Needed: the base of a small servo, 100,000 a year, to shut its electronics in against dust. Heights are from the base's underside, x from its middle: it meets the body at 3.2 on a 39 x 19 mm outline with 2.2 mm corners and 1 mm walls, and has to back a circuit board whose underside is at 3.8 while a gear is pushed onto a sensor above with about 12 N. The lead's wires reach down to 2.25; four 2 mm screws with heads 3.3 across and 1.3 high enter from below at (±17.2, ±7.3) and may not stand out, and the part below 3.2 of a 5.6 x 2.6 mm passage for the lead's soft sleeve, centred at 2.9, lies in the +x end. Just inside that end's wall the sleeve has a flange, 7 mm wide and 0.8 mm thick, that reaches down to 1.15.

The cover is a shallow tray in PA6-GF30, moulded in a plain two-plate tool that parts at the seam.

Its floor is 1.1 mm thick, which leaves 1.15 mm under the lowest wires and 0.05 mm under the sleeve's flange. Strips on three sides rise 0.5 mm past the seam, 0.1 mm inside the body's walls. They keep dust out, and they end 0.1 mm under the board, so it can hardly sink when the gear is pushed on. The lead's end has no strip, to leave room for the sleeve.

The screw heads need 1.3 mm, so each corner is relieved by 1.4 mm and they stay 0.1 mm inside the base. That leaves 1.8 mm of plastic under each head. The reliefs are rounded about the screws and run out through the corners.

The part in CadQuery (millimetres):

```python
"""Bottom cover."""

import cadquery as cq

CASE_L, CASE_W, CORNER_R = 39.0, 19.0, 2.2  # at the lower seam; drops into the 40 x 20 standard servo tray
LOW_SEAM = 3.2
EDGE_R, ROOT_R = 0.4, 0.25
WALL = 1.0
SCREW_X = 17.2
SCREW_Y = 7.3
SCREW_PLACES = [(sx * SCREW_X, sy * SCREW_Y) for sx in (1, -1) for sy in (1, -1)]
CLEAR_D = 2.2
LIP_PLAY = 0.1
LIP_X, LIP_Y = 14.8, 4.9  # the lips end short of the screw bosses
FLOOR_Z = 20.6
UNDER_Z = FLOOR_Z - WALL
BOTTOM_DRAFT, BOTTOM_FLOOR, BOTTOM_WALL = 2.0, 1.1, 1.75
RELIEF_R, RELIEF_H = 2.7, 1.4  # corner reliefs for the screw heads
MOTOR_L = 15.0
BOARD_T, BOARD_TOP, BOARD_PLAY = 0.8, UNDER_Z - MOTOR_L, 0.1
LEAD_Z = 2.9
NECK_W = 5.6
NECK_H = 2.6


def under(z):
    """The plane at height z, looking down."""
    return cq.Plane(origin=(0, 0, z), xDir=(1, 0, 0), normal=(0, 0, -1))


def case_outline():
    return cq.Sketch().rect(CASE_L, CASE_W).vertices().fillet(CORNER_R)


def relief_outline(radius):
    """The four corners outside the screws, rounded about each screw."""
    side = CASE_W / 2 + 2 * radius
    return (
        cq.Sketch()
        .rarray(2 * SCREW_X + CASE_W / 2, 2 * SCREW_Y + CASE_W / 2, 2, 2)
        .rect(side, side)
        .reset()
        .vertices()
        .fillet(radius)
        .reset()
    )


cover = (
    cq.Workplane(under(LOW_SEAM))
    .placeSketch(case_outline())
    .extrude(LOW_SEAM, taper=BOTTOM_DRAFT)
    .faces("<Z")
    .edges()
    .fillet(EDGE_R)
)

reliefs = (
    cq.Workplane("XY")
    .placeSketch(relief_outline(RELIEF_R))
    .extrude(RELIEF_H, taper=BOTTOM_DRAFT)
    .faces(">Z")
    .edges()
    .fillet(2 * EDGE_R)
)
cover = cover.cut(reliefs)

# Lips that enter the body and shut the board in; none at the lead's end
lip_w = BOTTOM_WALL - WALL - LIP_PLAY
lip_h = BOARD_TOP - BOARD_T - BOARD_PLAY - LOW_SEAM
lip_inset = WALL + LIP_PLAY
lips = (
    cq.Workplane("XY", origin=(0, 0, LOW_SEAM))
    .rarray(1, CASE_W - 2 * lip_inset - lip_w, 1, 2)
    .rect(2 * LIP_X, lip_w)
    .extrude(lip_h)
    .pushPoints([(-(CASE_L - 2 * lip_inset - lip_w) / 2, 0)])
    .rect(lip_w, 2 * LIP_Y)
    .extrude(lip_h)
)
cover = cover.union(lips)

# Room for the board's parts
bosses = cq.Workplane("XY").placeSketch(relief_outline(RELIEF_R + 0.8)).extrude(LOW_SEAM)
room = (
    cq.Workplane("XY", origin=((BOTTOM_WALL - WALL) / 2, 0, BOTTOM_FLOOR))
    .box(
        CASE_L - BOTTOM_WALL - WALL,
        CASE_W - 2 * BOTTOM_WALL,
        LOW_SEAM - BOTTOM_FLOOR,
        centered=(True, True, False),
    )
    .cut(bosses)
    .edges("|Z and (<X or >X or <Y or >Y)")
    .fillet(EDGE_R)
    .faces("<Z")
    .edges()
    .fillet(ROOT_R)
)
cover = cover.cut(room)

screws = cq.Workplane("XY").pushPoints(SCREW_PLACES).circle(CLEAR_D / 2).extrude(LOW_SEAM)
cover = cover.cut(screws)

# Lower half of the notch for the strain relief
notch = cq.Workplane("XY", origin=(CASE_L / 2, 0, LEAD_Z)).box(4 * WALL, NECK_W, NECK_H)
result = cover.cut(notch)
```
